This hollow shaft carries a robot joint's motor rotor at up to 3600 rpm and 12 N m, and 900 are needed a year. With z = 0 at the motor housing's front face and the output toward +z, it takes a wave generator (38 bore, flat 18 from centre) at 0 to 13.5, a lip seal for a 40 shaft at -2 to -7, 40 bore ball bearings at -10 to -17 and -66 to -73, a rotor with 46 bore at -24 to -56, a brake hub at -73 to -89 and an encoder ring at -93 to -97, both bored like the wave generator. A 28 mm tube turns slowly inside it, guided at -93 to -97 by a bearing of 32 outside diameter, and the wave generator's thrust acts both ways.

The tube inside sets the bore at 30 mm, which leaves 1 mm all round. The bearings' 40 mm bore then fixes the wall. Strength isn't the problem: at the 36 mm ring grooves, 12 N m gives 12000 x 18 / 85,400 = 2.5 MPa. Wear under the lip seal is, so I turn the shaft in 42CrMo4, harden it and grind the seal and bearing seats.

Diameters step down from a 48 mm collar toward both ends, so every part slides on from its own side. The rotor is bonded against the collar. The rear bearing seat ends 0.3 mm short of the bearing, so the brake hub presses on the ring and not on the shaft.

Flats 1 mm deep at each end drive the wave generator, brake hub and encoder ring. A retaining-ring groove at each end takes the thrust toward the output, and shoulders take it the other way. The tail is bored to 32 for the small bearing.

CAD program (CadQuery, mm):

```python
"""Large rotor shaft."""

import cadquery as cq

BOND = 0.06
K5 = 0.01
GEAR_FIT = 0.02
EDGE = 0.5  # lead-in chamfer
WAVE_SPRING = 1

wall, recess, turns, stack, shield, brake = 16, 8, 7, 40, 9, 19
bearing = (40, 52, 7)
tail_bearing = (25, 32, 4)
shaft_end, shaft_bore, nose, cam_hub = 38, 30, 18, 13.5
clip = (36, 1.75)
rotor_bore = 46

z_wall = -wall
z_collar = z_wall - 1 - turns
z_stack = z_collar + recess
z_stack_end = z_stack - stack
z_shield = z_stack_end - turns - 1
z_brake = z_shield - shield
z_back = z_brake - brake
z_hub = z_back + 3


def half_section(*corners):
    """The half section of a round piece from its corners: (diameter, z), with a chamfer as a third number."""
    outline = [cq.Vector(c[0] / 2, c[1]) for c in corners]
    points = []
    for i, (c, at) in enumerate(zip(corners, outline)):
        if len(c) > 2:
            before, after = outline[i - 1], outline[(i + 1) % len(outline)]
            points += [at + (p - at).normalized() * c[2] for p in (before, after)]
        else:
            points.append(at)
    return cq.Workplane("XZ").polyline(points).close()


def groove(z0, z1):
    return [(end, z0), (clip[0], z0), (clip[0], z1), (end, z1)]


# The ground seats of the seal and the two bearings: from z, to z.
front = z_wall - WAVE_SPRING
rear_end, rear = z_brake + 0.3, z_brake + bearing[2]

end, seat, rotor = shaft_end - GEAR_FIT, bearing[0] + K5, rotor_bore - BOND
shoulder, collar, tail = bearing[0] + 2.4, rotor_bore + 2, z_back - 5
wide = clip[1] + 0.1

shaft = half_section(
    (shaft_bore, nose, EDGE), (end, nose, EDGE), *groove(cam_hub + wide, cam_hub),
    (end, 0), (seat, 0, EDGE), (seat, front), (shoulder, front), (shoulder, front - 2),
    (collar, front - 2), (collar, z_collar), (rotor, z_collar), (rotor, z_stack_end, 0.3),
    (shoulder, z_stack_end), (shoulder, rear), (seat, rear), (seat, rear_end, EDGE), (end, rear_end),
    *groove(z_hub, z_hub - wide), (end, tail, EDGE), (tail_bearing[1] - K5, tail, 0.3),
    (tail_bearing[1] - K5, tail + tail_bearing[2]), (shaft_bore, tail + tail_bearing[2]),
).revolve(360, (0, 0), (0, 1))

# The inner corner between the shoulder and the collar.
shaft = shaft.edges("%CIRCLE").filter(
    lambda e: abs(e.radius() - shoulder / 2) < 1e-3 and abs(e.Center().z - (front - 2)) < 1e-3
).fillet(0.5)

# One flat for the wave generator, one for the brake hub and the encoder ring: from z, to z.
for z0, z1 in [(nose, 0), (tail, rear_end)]:
    shaft = shaft.cut(
        cq.Workplane("XY", origin=(shaft_end / 2 - 1, 0, min(z0, z1)))
        .box(shaft_end / 2 + 1, 2 * shaft_end, abs(z1 - z0), centered=(False, True, False))
    )

result = shaft
```
